When the dust bin of a robot vacuum is pushed home, its clean-air outlet must seal against the fan's duct, with up to 2,000 Pa of suction inside. Both faces are centred on each other and nearly upright: each leans back by 0.6°, so the gap widens toward the top. The duct's end is 48 mm wide and 15.5 high round an opening of 43.8 × 11.8. The bin's face has an opening of 43 × 11, with at least 2.2 mm of flat face above and beside it, but only 1.6 below, where the soft edge of the bin lid's own gasket follows. The gap is 2.9 mm at the bottom and 3.2 at the top when the bin is pushed fully in, and 3.2 and 3.5 once it rests on its latch. The seal stays on the duct, and should press the bin back with 0.5 to 3 N. The owner empties the bin daily. 200,000 seals a year are needed.

The gap changes by 0.3 mm, so the seal has to be thick and soft, or its force would swing too much. I cut it from open-cell foam 5 mm thick. It is squeezed by 42 % at the bottom and 36 % at the top when the bin is pushed in, and still by 36 and 30 % on the latch.

The hole is 43 × 11 mm, the same as the bin's outlet, so no foam hangs into the air there. The band is 3.1 mm wide. The duct's rim backs 48 × 15.5 − 43.8 × 11.8 = 227 mm² of it. The lowest 0.7 mm of the rim faces only the soft edge of the lid's gasket, which leaves 227 − 48 × 0.7 = 193 mm². At about 5 kPa that presses with 1.0 N, within the range asked for.

The outer 0.6 to 0.9 mm overhangs the rim and doesn't seal. Below the opening, only 1.2 mm of the band is squeezed between two hard faces. Open cells also let a little air through even when squeezed this far, so the leakage is to be tested.

A steel-rule die cuts both outlines in one stroke, and glue holds the ring on the duct.

The part in build123d (millimetres):

```python
"""Duct gasket."""

from build123d import *

OUTLET = (43, 11)
GASKET_T, GASKET_W = 5, 3.1  # open-cell polyurethane, which presses with 5 kPa when squeezed by 40 %


def outline(points, radius=0):
    """A polygon. A third number in a point is that corner's radius."""
    with BuildSketch() as sketch:
        area = sum(a[0] * b[1] - a[1] * b[0] for a, b in zip(points, [*points[1:], points[0]]))
        Polygon(*[p[:2] for p in (points if area > 0 else points[::-1])], align=None)
        for x, y, *own in points:
            if r := own[0] if own else radius:
                fillet(sketch.vertices().sort_by_distance((x, y, 0))[0], r)
    return sketch.sketch


def rect(x0, x1, y0, y1, radius=0):
    return outline([(x0, y0), (x1, y0), (x1, y1), (x0, y1)], radius)


def panel(size, at=(0, 0), grow=0, radius=0):
    """A rectangle about a point; size is width, length and, if given, the corners' radius."""
    w, h = size[0] / 2 + grow, size[1] / 2 + grow
    return rect(at[0] - w, at[0] + w, at[1] - h, at[1] + h, size[2] + grow if len(size) > 2 else radius)


sketch = panel((*OUTLET, 1), grow=GASKET_W) - panel((*OUTLET, 1))
thickness = GASKET_T

with BuildPart() as piece:
    extrude(sketch, thickness, dir=(0, 0, 1))

result = piece.part
```
